Where the flat lead leaves a servo's case, something must keep spray out and stop a tug from reaching the solder joints. Take the lead's middle, in the case's end face, as datum: x outward, z up.

The lead has three round cores, 1.4 mm each, side by side across y. It leaves through a notch in a 1.1 mm plastic wall, 5.8 mm wide, with its floor at z −1.5 and open upward. A metal case closes the notch at z +1.4. A 0.6 mm sealing cord runs across the top of the notch, in a step 0.7 wide and 0.43 deep next to the wall's inner face. Inside the wall there is a gap 7.4 mm wide. Outside, the mounting tray leaves a notch 8 mm wide and 6 mm deep. We need 30,000 a year.

The piece has to seal on all sides and yield to the lead, so it is moulded in soft TPE.

A neck fills the notch. It is 0.2 mm oversize in width and in height, so closing the case squeezes it. A step across its top lets the sealing cord run on without a break.

An outer flange, 7 × 4.6 × 1.3 mm, and an inner keeper, 7 mm wide and 1.1 thick, trap the wall between them. A pull in either direction therefore lands on the wall.

The cores pass through three 1.2 mm holes, 0.2 mm smaller than the cores, which both seals and grips them. A 0.4 mm slit joins the holes. The last 0.6 mm opens to the lead's full size.

The nose tapers over 3.7 mm. Flange and nose stand out 5.0 mm, inside the tray's 6 mm notch.

The model, in build123d:

```python
"""Cable boot."""

from functools import cache
from build123d import *

BOTTOM_H = 6.4
WALL = 1.1
REBATE_W = 0.7
REBATE_H = 0.43
BLEND_R = 0.3
BOOT_Z = 5
FLANGE_W, FLANGE_H, FLANGE_T, FLANGE_R = 7, 4.6, 1.3, 0.6
NOSE_W, NOSE_H, NOSE_L, NOSE_R, NOSE_TAPER, NOSE_TIP_R = 5.9, 3.2, 3.7, 1.2, 7, 0.25
NECK_W, NECK_UNDER, KEEPER_T, KEEPER_UNDER = 5.8, 1.5, 1.1, 2.3
NECK_SQUEEZE = 0.2  # in height by the metal case, in width by the notch
GRIP_D, GRIP_SLIT, MOUTH_L = 1.2, 0.4, 0.6  # the passage squeezes each core, as seal and strain relief
CORE_D = 1.4
STAND = (Align.CENTER, Align.CENTER, Align.MIN)


def boot_passage(beyond=0):
    """Three tight holes joined by a slit, and a mouth of the lead's full size."""
    mouth = Plane.YZ.offset(FLANGE_T + NOSE_L - MOUTH_L)
    with BuildPart() as passage:
        with BuildSketch(mouth):
            Rectangle(2 * CORE_D, GRIP_SLIT)
            with GridLocations(CORE_D, 0, 3, 1):
                Circle(GRIP_D / 2)
        extrude(amount=-mouth.origin.X - WALL - KEEPER_T)
        with BuildSketch(mouth):
            SlotOverall(3 * CORE_D, CORE_D)
        extrude(amount=MOUTH_L + beyond)
    return passage.part


@cache
def make_cable_boot():
    """Origin: on the lead's middle, in the case's end face."""
    top = BOTTOM_H - BOOT_Z
    with BuildPart() as boot:
        with BuildSketch(Plane.YZ):
            RectangleRounded(FLANGE_W, FLANGE_H, FLANGE_R)
        extrude(amount=FLANGE_T)
        fillet(boot.edges().group_by(Axis.X)[-1], BLEND_R)
        with BuildSketch(Plane.YZ.offset(FLANGE_T)):
            RectangleRounded(NOSE_W, NOSE_H, NOSE_R)
        extrude(amount=NOSE_L, taper=NOSE_TAPER)
        fillet(boot.edges().group_by(Axis.X)[-1], NOSE_TIP_R)
        # The neck fills the notch; the gasket runs across it, and the keeper stands behind the wall
        with Locations((-WALL / 2, 0, -NECK_UNDER)):
            Box(WALL, NECK_W + NECK_SQUEEZE, NECK_UNDER + top + NECK_SQUEEZE, align=STAND)
        with Locations((-WALL - KEEPER_T / 2, 0, -KEEPER_UNDER)):
            Box(KEEPER_T, FLANGE_W, KEEPER_UNDER + top, align=STAND)
        with Locations((-WALL + REBATE_W / 2, 0, top - REBATE_H)):
            Box(REBATE_W, FLANGE_W, REBATE_H + NECK_SQUEEZE, align=STAND, mode=Mode.SUBTRACT)
        add(boot_passage(), mode=Mode.SUBTRACT)
    return boot.part


result = make_cable_boot()
```
